Whole degrees on a rotary table are read from 360 lines on its 300 mm rim, against a fixed mark on the body.

- The body has a flat, upright seat, 38 mm wide, with two M4 threads 17 mm apart on a level line.
- The rim's lower edge is 16.3 mm above that line. The mark must come close to it without touching.
- Wherever the table stands, the operator must be able to shift the mark sideways until it meets a line.
- Chips, coolant and wiping hands reach it.
- No load beyond a knock; 600 a year.

One degree on the rim is π × 300 / 360 = 2.6 mm. Two slots, each with 3 mm of slide, let the mark move by more than a whole division, so some line can always be brought to zero.

The pointer is a flat plate, 31 × 16 mm, laser cut from 1.5 mm stainless sheet. It needs no coating and no bending. A tongue narrows to about 0.5 mm at its tip, 15.5 mm above the screws, which leaves 0.8 mm to the rim.

Notches 2.5 mm wide on either side of the tongue set it off from the plate, so the eye finds it. The slots are 4.5 mm wide for M4 screws. The steel left between slots, notches and edges is at least 3 mm, twice the sheet's thickness, so it cuts cleanly.

The part in FreeCAD (millimetres):

```python
"""Pointer."""

import math

import FreeCAD as App
import Part
from FreeCAD import Vector

CLEARANCE = {4: 4.5, 5: 5.5, 6: 6.6, 8: 9, 12: 12.5}
POINTER_PITCH = 17
POINTER_W, POINTER_H, POINTER_T, POINTER_TIP, POINTER_SLIDE, TONGUE_W, NOTCH_W = 31, 16, 1.52, 15.5, 3, 6, 2.5


def slot(separation, width, center, angle=0):
    """Slot through the pointer's thickness, along x before it is turned."""
    a, r = separation / 2, width / 2
    wire = Part.Wire([
        Part.LineSegment(Vector(-a, -r, 0), Vector(a, -r, 0)).toShape(),
        Part.Arc(Vector(a, -r, 0), Vector(a + r, 0, 0), Vector(a, r, 0)).toShape(),
        Part.LineSegment(Vector(a, r, 0), Vector(-a, r, 0)).toShape(),
        Part.Arc(Vector(-a, r, 0), Vector(-a - r, 0, 0), Vector(-a, -r, 0)).toShape(),
    ])
    solid = Part.Face(wire).extrude(Vector(0, 0, POINTER_T))
    return solid.rotated(Vector(0, 0, 0), Vector(0, 0, 1), angle).translated(center)


# Plate with rounded corners
plate = Part.makeBox(POINTER_W, POINTER_H, POINTER_T, Vector(-POINTER_W / 2, -POINTER_H / 2, 0))
plate = plate.makeFillet(3, [e for e in plate.Edges if abs(e.BoundBox.ZLength - POINTER_T) < 1e-3])

# Notches beside the tongue, and slots for the screws
slots = []
for side in (-1, 1):
    slots.append(slot(NOTCH_W, NOTCH_W, Vector(side * (TONGUE_W + NOTCH_W) / 2, POINTER_H / 2, 0), 90))
    slots.append(slot(POINTER_SLIDE, CLEARANCE[4], Vector(side * POINTER_PITCH / 2, 0, 0)))
plate = plate.cut(slots)

# Tongue, with sides at 70 degrees
base_x = TONGUE_W / 2
tip_x = base_x - (POINTER_TIP - POINTER_H / 2) / math.tan(math.radians(70))
tongue = Part.Face(Part.makePolygon([
    Vector(-base_x, POINTER_H / 2, 0),
    Vector(base_x, POINTER_H / 2, 0),
    Vector(tip_x, POINTER_TIP, 0),
    Vector(-tip_x, POINTER_TIP, 0),
    Vector(-base_x, POINTER_H / 2, 0),
])).extrude(Vector(0, 0, POINTER_T))

result = plate.fuse(tongue).removeSplitter()
Part.show(result)
```
